Design the piston of a double-acting gripper cylinder. Heights are from the finger plane at the top of the stroke; it moves 7 mm down. All in mm.

- Bore: oval, 30x25, roof at z 54.5. A ledge at z 38 narrows it below. Seal: a 1.5 mm quad ring centred at z 51.4.
- Stem: 8.96 diameter to z 44, then a nose 8.4 with flats 7 across, ending at z 46.5, with an M5 thread. The stem guides the piston. An O-ring on it at z 41.8 needs a 9.0 bore.
- Spring round the stem: 20 outside, 15.2 inside, its upper end at z 52.5, pushing up with 146 to 208 N.
- Lower stop: a fixed boss, 14.2 across, top at z 33.
- Magnetic switches in the front wall at x ±2.6 need 3x1 magnets at z 47.8.
- Air up to 6.5 bar on either side; 2,000 a year.

Milling suits an oval body with a round cup in it. I take 7075-T6, hard anodised, because thin webs carry the spring.

The rim is 29.6 x 24.6 and 8.5 high. It keeps 0.2 off the bore, since the stem does the guiding. The spring reaches up into a 20.6 cup, which leaves a 1.5 web under the crown. Behind the seal groove 0.9 of wall remains on the flat sides.

The hub sets the stroke with both its ends: it stands 0.5 above the crown to meet the roof, and it ends at z 40, 7 above the boss. Inside it, a pocket 7.15 across flats keeps the oval from turning on the stem.

Both flat sides have two magnet pockets, so the piston can go in either way round.

CAD program (FreeCAD, mm):

```python
"""Piston."""

import math

import FreeCAD as App
import Part
from FreeCAD import Vector

EDGE, LEAD_IN = 0.2, 0.3
PISTON_STROKE = 7
STEM_D = 9
STEM_END_Z = 46.5
NOSE_LENGTH = 2.5
NOSE_FLATS = 7
NOSE_POCKET_D, NOSE_POCKET_R, NOSE_PLAY = 8.9, 1.25, 0.15  # the flats' play lets the rim shift 0.08 of its 0.2
NOSE_Z = STEM_END_Z - NOSE_LENGTH
GUIDE_Z = 33
BORE_LENGTH = 30
BORE_WIDTH = 25
ROOF_Z = 54.5
PISTON_PLAY, PISTON_T, STOP_BOSS = 0.2, 8.5, 0.5  # the stem keeps the rim off the bore
HUB_D, HUB_ROOT_D, HUB_Z = 13, 14.6, GUIDE_Z + PISTON_STROKE
CROWN_Z = ROOF_Z - STOP_BOSS
SKIRT_Z = CROWN_Z - PISTON_T
SPRING_SEAT_D, SPRING_SEAT_Z = 20.6, 52.5
PISTON_SCREW_Z = 49
PISTON_HOLE_D = 5.3
PISTON_COUNTERBORE_D = 9
MAGNET_Z = 47.8
MAGNET_POCKET_D = 3.1
MAGNET_POCKET_DEPTH = 1.2
PISTON_SEAL_Z = 51.4
PISTON_GROOVE_WIDTH = 1.9
PISTON_GLAND = 1.3
GROOVE_XS = (-2.6, 2.6)
UP, DOWN = Vector(0, 0, 1), Vector(0, 0, -1)


def hole(place, direction, d, depth, mouth=0.0):
    """The cutter for a flat-bottomed hole, with a chamfered mouth if asked."""
    cutter = Part.makeCylinder(d / 2, depth, place, direction)
    if mouth:
        cutter = cutter.fuse(Part.makeCone(d / 2 + mouth, d / 2, mouth, place, direction))
    return cutter


def oval(z, grow=0.0):
    """The cylinder's section at height z, grown on all sides."""
    r = BORE_WIDTH / 2 + grow
    x = (BORE_LENGTH - BORE_WIDTH) / 2
    a, b = Vector(-x, -r, z), Vector(x, -r, z)
    c, d = Vector(x, r, z), Vector(-x, r, z)
    return Part.Face(Part.Wire([
        Part.LineSegment(a, b).toShape(),
        Part.Arc(b, Vector(x + r, 0, z), c).toShape(),
        Part.LineSegment(c, d).toShape(),
        Part.Arc(d, Vector(-x - r, 0, z), a).toShape(),
    ]))


def nose_section(z):
    """A circle with two flats and rounded corners, at height z."""
    r = NOSE_POCKET_D / 2
    flat = (NOSE_FLATS + NOSE_PLAY) / 2
    # Centre of the corner rounding, and its angle seen from the middle
    cy = flat - NOSE_POCKET_R
    cx = math.sqrt((r - NOSE_POCKET_R) ** 2 - cy ** 2)
    angle = math.atan2(cy, cx)
    middle = (angle + math.pi / 2) / 2
    mx = cx + NOSE_POCKET_R * math.cos(middle)
    my = cy + NOSE_POCKET_R * math.sin(middle)
    tx, ty = r * math.cos(angle), r * math.sin(angle)
    edges = []
    for s in (1, -1):
        def at(x, y):
            return Vector(s * x, s * y, z)
        edges += [
            Part.LineSegment(at(-cx, flat), at(cx, flat)).toShape(),
            Part.Arc(at(cx, flat), at(mx, my), at(tx, ty)).toShape(),
            Part.Arc(at(tx, ty), at(r, 0), at(tx, -ty)).toShape(),
            Part.Arc(at(tx, -ty), at(mx, -my), at(cx, -flat)).toShape(),
        ]
    return Part.Face(Part.Wire(edges))


piston = oval(SKIRT_Z, -PISTON_PLAY).extrude(Vector(0, 0, PISTON_T))
rims = [e for e in piston.Edges
        if min(abs(e.CenterOfMass.z - SKIRT_Z), abs(e.CenterOfMass.z - CROWN_Z)) < 0.01]
piston = piston.makeChamfer(LEAD_IN, rims)
groove_z = PISTON_SEAL_Z - PISTON_GROOVE_WIDTH / 2
groove_height = Vector(0, 0, PISTON_GROOVE_WIDTH)
groove = oval(groove_z).extrude(groove_height).cut(oval(groove_z, -PISTON_GLAND).extrude(groove_height))
piston = piston.cut(groove)

# Spring seat, and the hub whose two ends stop the stroke
piston = piston.cut(hole(Vector(0, 0, SKIRT_Z), UP, SPRING_SEAT_D, SPRING_SEAT_Z - SKIRT_Z))
hub_root = Part.makeCylinder(HUB_ROOT_D / 2, ROOF_Z - SKIRT_Z, Vector(0, 0, SKIRT_Z))
hub = Part.makeCylinder(HUB_D / 2, SKIRT_Z - HUB_Z, Vector(0, 0, HUB_Z))
hub = hub.makeChamfer(EDGE, [e for e in hub.Edges if abs(e.CenterOfMass.z - HUB_Z) < 0.01])
piston = piston.multiFuse([hub_root, hub]).removeSplitter()

# Pilot for the stem, and the pocket that takes the flats of its nose
piston = piston.cut(hole(Vector(0, 0, HUB_Z), UP, STEM_D, NOSE_Z - HUB_Z, LEAD_IN))
piston = piston.cut(nose_section(NOSE_Z).extrude(Vector(0, 0, NOSE_LENGTH)))

# Screw hole and magnet pockets
roof = Vector(0, 0, ROOF_Z)
piston = piston.cut(hole(roof, DOWN, PISTON_HOLE_D, ROOF_Z - HUB_Z))
piston = piston.cut(hole(roof, DOWN, PISTON_COUNTERBORE_D, ROOF_Z - PISTON_SCREW_Z, LEAD_IN))
for s in (-1, 1):
    for x in GROOVE_XS:
        place = Vector(x, s * (BORE_WIDTH / 2 - PISTON_PLAY), MAGNET_Z)
        piston = piston.cut(hole(place, Vector(0, -s, 0), MAGNET_POCKET_D, MAGNET_POCKET_DEPTH))

result = piston.removeSplitter()
Part.show(result)
```
